- Closes the guard round a crawler's hydraulic travel motor, and comes off for service.
- Datum: the motor's axis, x pointing away from the track frame's middle.
- The guard is a folded band, octagonal, 187 from the axis to its outer flats. It is open toward −x, where hoses enter; they need cover to about x −220.
- Three pillars of 25 diameter, flush with the band's rim, have M8 threads at (163, 0), (−135, 140) and (−135, −140).
- The motor ends 30 below the rim.
- Load: ballast stones, and a person leaning on it with 1 kN.
- Outdoors, wet and muddy. 24 needed yearly.

A flat plate does this job; a folded rim would only collect mud. It is laser-cut from 6 mm S355. With 1 kN midway between two pillars 329 apart, a strip 200 wide bends with 82 Nm, which is 69 MPa.

The outline is an octagon stretched toward the hoses, 425 × 380 overall. It stands 3 beyond the band's flats, so small errors in the folds do not leave a gap, and reaches x −235 over the open side. Three 9 mm holes take M8 screws. At about 6.4 kg one person can lift it off. Both edges are chamfered by 0.5 for hands and paint.

The part in CadQuery (millimetres):

```python
"""Guard lid. The motor's axis, the brief's datum, stands here at x = 1100, y = 280."""

import math
import cadquery as cq

CLEAR = {4: 4.5, 6: 6.6, 8: 9, 10: 11, 12: 13.5, 16: 17.5, 20: 22, 24: 25}
EDGE_BREAK = 0.5  # cut edges that a hand or a hose meets are ground to this chamfer before welding and painting; small pieces are tumbled instead
AXLE_Z = 280
SPROCKET_Y = 1100
GUARD_R = 190
GUARD_FRONT_Y = 865
GUARD_THICK = 6
GUARD_CORNER = GUARD_R * math.tan(math.pi / 8)
GUARD_PILLARS = ((SPROCKET_Y + 163, AXLE_Z), (965, AXLE_Z + 140), (965, AXLE_Z - 140))

GUARD_OUTLINE = [(GUARD_FRONT_Y, AXLE_Z - GUARD_CORNER), (GUARD_FRONT_Y + GUARD_R - GUARD_CORNER, AXLE_Z - GUARD_R), (SPROCKET_Y + GUARD_CORNER, AXLE_Z - GUARD_R), (SPROCKET_Y + GUARD_R, AXLE_Z - GUARD_CORNER)]
GUARD_OUTLINE += [(y, 2 * AXLE_Z - z) for y, z in reversed(GUARD_OUTLINE)]

lid = (
    cq.Workplane("XY")
    .polyline(GUARD_OUTLINE)
    .close()
    .extrude(GUARD_THICK)
    .faces("|Z")
    .edges()
    .chamfer(EDGE_BREAK)
    .faces(">Z")
    .workplane(origin=(0, 0, 0))
    .pushPoints(GUARD_PILLARS)
    .hole(CLEAR[8])
)

result = lid
```
